A delivery drone carries a rotor on a tube at each side. This part joins the tube to the frame. Distances run outward along the tube's axis from the aircraft's middle.

- Frame: two plates, 34 mm apart, centred on the axis. M3 bolts at 56 and 92 mm, 19.5 mm to each side. From the lower plate, 4.2 mm round standoffs rise 6.5 mm around the bolts.
- Tube: 28 mm outside, 0.6 mm wall, inner end at 86 mm. It has 3.1 mm holes top and bottom at 124 mm, to fix its angle.
- The hull's wall, at 106 to 109 mm, has a 33.8 mm round opening. It parts at the axis: the hull's lower and upper shells close round the mounted part. The tube must be released from outside it.
- Three wires and an antenna lead pass from tube to hull.
- Load: 31 N of thrust, up, at 478 mm.
- Rain, -15 to 45 °C.
- One shape serves left and right; 1,000 a year.

Thrust gives 31 x (478 - 92) = 12 N m about the outer bolts. Over 36 mm that is 332 N on the inner row; the outer row bears 31 N more, or 182 N a bolt. Four full-height bosses take this between the plates, and their 4.5 mm bores drop over the standoffs, which locate the part.

I mould it in PA6-GF30: bosses, ribs and clamp come in one shot, where milling would cut away most of a block. The mould's draft would let the tube grip at one end only, so the seat is bored straight to 28.1 mm afterwards, 50 mm deep.

The mouth lies at 136 mm, which puts the 24 mm long clamping collar outside the hull. A 2 mm slit runs 33 mm in, so the collar can close under two M3 screws. An M3 hole at 124 mm takes the screw that fixes the tube's angle. Behind the tube's stop, a 24 mm way passes the leads. The bolt bosses are symmetrical between the plates, so the part can be turned over for the other side.

The part in FreeCAD (millimetres):

```python
"""Side socket."""

import math

import FreeCAD as App
import Part
from FreeCAD import Vector

DRAFT = 1  # outer faces of mouldings
CORE_DRAFT = 0.6  # bores, ribs and bosses
M3 = 3
M3_CLEAR = 3.4
DOG_SEAT = 19
START, ROWS, MOUTH = 50, (56, 92), 136
LENGTH = MOUTH - START
SOCKET_D, SOCKET_BORE, SOCKET_DEPTH = 33, 28.1, 50
SOCKET_WAY = 24  # cable way through the tube's stop
BOLT_SPAN, BOLT_BOSS, BOLT_CORE = 39, 8.6, 4.5  # the bosses drop over standoffs in the lower plate, which dowel them
COLLAR_D, COLLAR_L = 35, 24
LUG_REACH, LUG_HALF, SLIT, SLIT_L = 26.5, 5.4, 2, 33
CLAMP_R, CLAMP_SCREWS = 22, (6, 18)
SOCKET_PIN = 12  # clocking screw, from the mouth
FRAME_HALF = 17


def tan(degrees):
    return math.tan(math.radians(degrees))


def polygon(points):
    corners = [Vector(*p) for p in points]
    return Part.makePolygon(corners + corners[:1])


def boss(d, height, at=(0, 0, 0), draft=CORE_DRAFT):
    """A drafted round boss or core pin, d across at its root; a negative height points down."""
    return Part.makeCone(d / 2, d / 2 - abs(height) * tan(draft), abs(height), Vector(*at), Vector(0, 0, math.copysign(1, height)))


def rib(size, height, at, draft=CORE_DRAFT):
    """A drafted block, of that size at its root; a negative height points down."""
    less = abs(height) * tan(draft)
    wires = []
    for rise, inset in ((0, 0), (height, less)):
        x, y = size[0] / 2 - inset, size[1] / 2 - inset
        wires.append(polygon([(at[0] + i * x, at[1] + j * y, at[2] + rise) for i, j in ((-1, -1), (1, -1), (1, 1), (-1, 1))]))
    return Part.makeLoft(wires, True, True)


def turned(points):
    """A body of revolution about X from points (along, radius)."""
    face = Part.Face(polygon([(a, 0, r) for a, r in points]))
    return face.revolve(Vector(0, 0, 0), Vector(1, 0, 0), 360)


def socket_cores():
    """The tube's seat with the slit, and the cable way from the inner end."""
    stop, seat_r = -SOCKET_DEPTH - 2.5, SOCKET_BORE / 2 - 0.02
    seat = turned([(0, 0), (0, seat_r + 0.5), (-0.8, seat_r), (-SOCKET_DEPTH, seat_r - (SOCKET_DEPTH - 1) * tan(0.55)), (-SOCKET_DEPTH, SOCKET_WAY / 2), (stop, SOCKET_WAY / 2 - 0.1), (stop, 0)])
    slit = Part.Face(polygon([(0, 0, -SLIT / 2), (0, 0, SLIT / 2), (-SLIT_L, 0, SLIT / 2 - 0.35), (-SLIT_L, 0, 0.35 - SLIT / 2)])).extrude(Vector(0, LUG_REACH + 1, 0))
    wide = SOCKET_D / 2 - 2
    way = turned([(-LENGTH, 0), (-LENGTH, wide), (stop, wide - (LENGTH + stop) * tan(CORE_DRAFT)), (stop, 0)])
    return seat.fuse(slit), way


def socket_moulding():
    """The mouth is the origin, the arm points to +x."""
    sleeve, collar = SOCKET_D / 2, COLLAR_D / 2
    piece = turned([(0, 0), (0, collar - 0.6), (-0.6, collar), (-COLLAR_L + 1.5, collar), (-COLLAR_L, sleeve), (-LENGTH, sleeve), (-LENGTH, 0)])
    added = [rib((COLLAR_L - 2, LUG_REACH - 10), way * LUG_HALF, (-COLLAR_L / 2, LUG_REACH / 2 + 5, 0), DRAFT) for way in (1, -1)]
    added.append(boss(8, 5, (-SOCKET_PIN, 0, DOG_SEAT - 5), 3))
    for row in ROWS:
        for way in (1, -1):
            added.append(rib((3.2, BOLT_SPAN), way * FRAME_HALF, (row - MOUTH, 0, 0)))
            added += [boss(BOLT_BOSS, way * FRAME_HALF, (row - MOUTH, side * BOLT_SPAN / 2, 0)) for side in (-1, 1)]
    piece = piece.multiFuse(added).removeSplitter()
    for core in socket_cores():
        piece = piece.cut(core)
    for row in ROWS:
        for side in (-1, 1):
            for way in (1, -1):
                piece = piece.cut(boss(BOLT_CORE, -way * FRAME_HALF, (row - MOUTH, side * BOLT_SPAN / 2, way * FRAME_HALF)))
    for x in CLAMP_SCREWS:
        piece = piece.cut(Part.makeCylinder(M3_CLEAR / 2, 3 * LUG_HALF, Vector(-x, CLAMP_R, -1.5 * LUG_HALF)))
    return piece.removeSplitter()


def socket():
    """The seat is bored straight, so that the collar grips."""
    piece = socket_moulding()
    piece = piece.cut(Part.makeCylinder(SOCKET_BORE / 2, SOCKET_DEPTH, Vector(0, 0, 0), Vector(-1, 0, 0)))
    piece = piece.cut(Part.makeCylinder(M3 / 2, DOG_SEAT, Vector(-SOCKET_PIN, 0, 0)))
    return piece.removeSplitter()


result = socket()
Part.show(result)
```
